A small motor turns with a robot's wrist, and its leads leave along the bend axis into a fork that stands still. As the wrist swings ±120°, the motor's moulded outlet must feel no twist. Design the piece to which the leads are tied. There is no room for screws.

Datum: the motor's side face on the bend axis; heights outward, y rearward.
- The face is 21.6 mm wide across y, and falls away on both sides.
- It lies at the bottom of a 37 mm bore that turns with it.
- A bearing closes the bore at 3 mm; you may touch only its outer ring, outside 30 mm diameter.
- Through the bearing goes a fixed tube, 20 mm inside, widening to 28 mm at 14.5 mm height.
- The leads, a 5.2 mm bundle, start 2 mm above the face at y = −5, lean rearward, and stand upright from about 18 mm height at y = 5.4.

One per arm, 4,000 a year.

The bearing can do the fastening. A disc of 36.2 mm fills the bore, and its 2 mm wide rim is 2.8 mm high, so it is shut in under the outer ring with 0.2 mm of play. The rest of the disc is 1.8 mm thick and stays clear of the inner ring.

Two ribs under it, 1.8 mm high, stand astride the motor's face with half a millimetre on either side. They make the disc turn with the motor.

A tongue, 21.5 mm long and 2.8 × 4.5 mm thick, rises beside the leads where they come upright. A cable tie grips them there at 17.5 mm, in a notch 0.6 mm deep that keeps it from slipping off. The tongue's rounded outer corner is 9.2 mm from the axis, so it just turns freely in the 20 mm tube. A slot from the front edge lets the disc slide over the leads.

PA6, injection moulded, is flexible and kind to the leads. One slide forms the notch.

The part in CadQuery (millimetres):

```python
"""Lead anchor. Turns with the wrist. The motor's leads are tied to its tongue, so that their outlet takes no twist.

The origin is on the motor's side face, on the bend axis. z points outward, and x rearward: it is the brief's y.
"""

from math import acos, cos, radians, sin
import cadquery as cq

COVER_DRAFT = 1.5
GUIDE_DRAFT = 0.55
SHUT_OFF = 3.2
END_FLOAT = 0.2  # play of the disc's rim under the bearing's outer ring
SIZE_14_BACK = 16
MOTOR_FRAME = 40
BOOT_AT = (2, 32)
BOOT_TILT = 25
LEAD_BEND = 18
B6805 = (25, 37, 7)
LINER_PLAY = 0.2
TURN_Y = -61  # output face of the motor's reducer, from the bend axis
SMALL_ADAPTER_T = 8
SMALL_MOTOR_Z = -SIZE_14_BACK - SMALL_ADAPTER_T
IDLE_X = 23
ANCHOR_X, ANCHOR_T, ANCHOR_PLAY, ANCHOR_SLOT = MOTOR_FRAME / 2, 1.8, 0.4, 6  # the lead anchor lies between the motor and the bearing's outer ring
ANCHOR_RIBS, ANCHOR_TONGUE = (16, 2.4, 1.8, 12.5), (2.8, 4.5, 21.5)  # ribs astride the motor's flat: long, wide, high, from the axis; the tongue for the tie: thick, wide, long
ANCHOR_NOTCH = (17.5, 3, 0.8)  # the tie lies in it: its height on the tongue, wide, deep from the back of the tongue's foot (the draft leaves 0.6)
ANCHOR_TIE = TURN_Y - SMALL_MOTOR_Z + BOOT_AT[1] + LEAD_BEND * (1 - sin(radians(BOOT_TILT)))  # behind the bend axis, where the leads come upright


def anchor_notch():
    """In the back of the lead anchor's tongue."""
    (z, wide, deep), (thick, tongue_w, _) = ANCHOR_NOTCH, ANCHOR_TONGUE
    floor = cq.Plane(origin=(ANCHOR_TIE, ANCHOR_SLOT / 2 + thick - deep, z), xDir=(1, 0, 0), normal=(0, 1, 0))
    return cq.Workplane(floor).rect(2 * tongue_w, wide).extrude(2 * B6805[1], taper=-SHUT_OFF)


r, high = B6805[1] / 2 - ANCHOR_PLAY, IDLE_X - ANCHOR_X - END_FLOAT
(long, wide, rib, apart), (thick, tongue_w, tongue_l) = ANCHOR_RIBS, ANCHOR_TONGUE

disc = (
    cq.Workplane("XZ")
    .polyline([(0, 0), (r, 0), (r, high), (r - 2, high), (r - 2, ANCHOR_T), (0, ANCHOR_T)])
    .close()
    .revolve(360, (0, 0, 0), (0, 1, 0))
)

tongue = (
    cq.Workplane("XY", origin=(ANCHOR_TIE, (ANCHOR_SLOT + thick) / 2, 0))
    .placeSketch(cq.Sketch().rect(tongue_w, thick).vertices().fillet(1))
    .extrude(tongue_l, taper=GUIDE_DRAFT)
)

# The slot widens from its round end toward the rim; its sides are tangent to the round end.
inner, outer = ANCHOR_SLOT / 2 - LINER_PLAY, ANCHOR_SLOT / 2
lean = acos((outer - inner) / (2 * r))
slot = (
    cq.Workplane("XY")
    .moveTo(-2 * r + outer * cos(lean), outer * sin(lean))
    .lineTo(inner * cos(lean), inner * sin(lean))
    .threePointArc((inner, 0), (inner * cos(lean), -inner * sin(lean)))
    .lineTo(-2 * r + outer * cos(lean), -outer * sin(lean))
    .close()
    .extrude(high)
)

ribs = (
    cq.Workplane("YX")
    .pushPoints([(-apart, 0), (apart, 0)])
    .rect(wide, long)
    .extrude(rib, taper=COVER_DRAFT)
)

result = disc.union(tongue).cut(slot).union(ribs).cut(anchor_notch())
```
